A hand pump feeds a lifting ram. Its plunger needs a bore to run in.

- Socket in the iron base: M22 x 1.5, threaded 15.5 mm deep, 18 deep in all. A copper ring, 16 x 20 x 1.5, lies on its floor; the part seals on that ring.
- Plunger: 11.96 mm, stroke 30 mm. Its O-ring is 12.6 mm across when free, is fitted from above and works near the tip. At the bottom of the stroke the ring's groove begins 2.5 mm above the copper ring.
- A loose 6 mm inlet ball sits in a 6.8 mm well in the socket's floor, 4.5 mm off the axis, and must not escape.
- The pump's lever comes down to 63 mm above the copper ring.
- Pressure 60 MPa. It must be removable.
- 2,000 a year.

The barrel is turned from C45 bar and reamed to 12 mm. Above the thread it is 18 mm outside: at 60 MPa the 3 mm wall sees about 156 MPa. Two flats, 16 mm across, take a spanner at the top, above the seal's travel, where there is no pressure.

At 61 mm long it stays under the lever and still guides over 30 mm of plunger at the top of the stroke.

Both mouths matter to the O-ring. The top one opens 0.5 mm a side over 1.5 mm, with rounded edges, so the 12.6 mm ring is squeezed in gradually and not cut.

The foot also has a lead-in, but only 0.3 x 1.1 mm. Its rim covers part of the ball's well and keeps the ball in, and the full bore has to begin below the ring's lowest position.

The part in CadQuery (millimetres):

```python
"""Barrel."""

import cadquery as cq

BOSS_H = 42
PUMP_FLOOR_Z = 24
PUMP_THREAD = 22
WASHER_T = 1.5
PLUNGER_D = 12
BARREL_D = 18
BARREL_L = 61
FLATS = 16
FLATS_L = 10
TOP_LEAD, FOOT_LEAD, LEAD_R = (0.5, 1.5), (0.3, 1.1), 0.3  # width, length: the barrel's ISO 3601-2 lead-ins; the foot's is small, as its edge keeps the inlet ball in


def turned(profile):
    """Solid of revolution about z from (radius, z) points."""
    return cq.Workplane("XZ").polyline(profile).close().revolve(360, (0, 0, 0), (0, 1, 0))


FOOT_TOP = BOSS_H - PUMP_FLOOR_Z - WASHER_T
TOP_MOUTH = [(PLUNGER_D / 2 + TOP_LEAD[0], BARREL_L), (PLUNGER_D / 2, BARREL_L - TOP_LEAD[1])]
FOOT_MOUTH = [(PLUNGER_D / 2 + FOOT_LEAD[0], 0), (PLUNGER_D / 2, FOOT_LEAD[1])]
BARREL = [FOOT_MOUTH[0], (10, 0), (10, 3), (PUMP_THREAD / 2, 4), (PUMP_THREAD / 2, FOOT_TOP - 1), (PUMP_THREAD / 2 - 1, FOOT_TOP), (BARREL_D / 2, FOOT_TOP),
          (BARREL_D / 2, BARREL_L - 0.5), (BARREL_D / 2 - 0.5, BARREL_L), *TOP_MOUTH, FOOT_MOUTH[1]]

barrel = (
    turned(BARREL)
    .edges("%CIRCLE")
    .filter(lambda e: e.radius() < PLUNGER_D / 2 + 1)
    .fillet(LEAD_R)  # both edges of each lead-in
)

# spanner flats
flats = (
    cq.Workplane("XY", origin=(0, 0, BARREL_L))
    .rarray(1, FLATS + BARREL_D, 1, 2)
    .rect(BARREL_D, BARREL_D)
    .extrude(-FLATS_L)
)

result = barrel.cut(flats)
```
